A hydraulic oil tank built from welded steel sheet needs threaded ports for three bought fittings: a suction strainer, a filler cap and a drain plug. All three have an M24 x 1.5 stud 14 mm long and seal against a flat face round the thread; the widest round collar is 34 mm, and the strainer's 32 mm hexagon measures 37 mm over its corners. The strainer goes in a 6 mm side wall, the filler in the 6 mm top, and the drain in the 4 mm floor, where no oil should be left standing. Oil pressure is only the head in the tank, but a 26 mm hose pulls on the strainer. One design for all three, 180 a year.

A 4 or 6 mm sheet holds only three or four turns of an M24 x 1.5 thread, so each port gets a welded-in boss. It is turned, tapped and parted off from S235 bar, the same steel as the sheet, in one set-up.

The boss is 24 mm long and tapped right through, so the 14 mm stud never bottoms. That length also lets the drain's boss sit flush with the inside of the floor and hang 20 mm below it, so no rim holds oil back.

The outside is 35 mm, just over the 34 mm collar. This leaves a flat ring 5.5 mm wide round the thread for the seal. That face keeps its full width, and only the far end has a 1 mm chamfer. In the side wall and the top the face lies flush with the outside of the sheet, where a weld bead would hold the collar or the hexagon off its seal. These two bosses are therefore welded on the inside of the sheet, in the corner between sheet and boss, before the tank is closed; the drain's is welded from below.

The part in CadQuery (millimetres):

```python
"""Tank boss."""

import cadquery as cq

TANK_BOSS = (24, 35, 24)


def tapped_boss(thread, d, length):
    """Tapped through, and chamfered at the far end."""
    return (
        cq.Workplane("XY")
        .circle(d / 2)
        .extrude(length)
        .faces(">Z")
        .chamfer(1)
        .faces(">Z")
        .workplane()
        .hole(thread)
    )


result = tapped_boss(*TANK_BOSS)
```
